A camera on two steel links is set to height by hand and must then stay put by friction alone. Each link turns on a pin against the inside of an aluminium cheek. We want something between the two that gives steady drag; six a year.

From the pin's axis and the link's face:
- Pin: 13.95 mm across, fixed to the cheek.
- Gap from link to cheek: 5 mm. The piece is slid into it before the pin goes through.
- The cheek's edge comes within 16 mm of the axis.

A spring-loaded screw squeezes the joint with 4 kN. The camera's weight turns each side with 6 N m. Movement is a few slow swings of 30 degrees between runs. It gets wet and gritty, and painted faces mustn't seize or gall.

Steel turning directly on aluminium could gall, and a soft plastic would creep under a standing 4 kN. Cotton phenolic does neither readily, and it stands water. The ring is turned and reamed from rod, parted off and faced to the 5 mm gap.

The bore is 14 mm, an easy fit on the pin. The outside is 28 mm, which keeps 2 mm inside the cheek's edge. Edges are broken by 0.3 mm.

That leaves 422 mm² of face, so the pressure is 4,000 / 422 = 9.5 MPa, low for this laminate.

With a friction of 0.18 at the mean radius of 10.5 mm, one face drags with 4,000 × 0.18 × 0.0105 = 7.6 N m. It holds the 6 N m by itself, without counting friction on the link's other side. The friction when wet is to be tested.

The part in CadQuery (millimetres):

```python
"""Friction washer."""

import cadquery as cq

BODY_HALF_W = 62
CHEEK_T = 12
CHEEK_IN = BODY_HALF_W - CHEEK_T
LINK_T = 8
LINK_X = 37
LIFT_JOURNAL_D = 14
FRICTION_D = 28

FRICTION_T = CHEEK_IN - LINK_X - LINK_T  # faced to suit the links' plate, and slid in once the camera stands between the cheeks

washer = (
    cq.Workplane("XY")
    .circle(FRICTION_D / 2)
    .circle(LIFT_JOURNAL_D / 2)
    .extrude(FRICTION_T)
    .edges("%CIRCLE")
    .chamfer(0.3)
)

result = washer
```
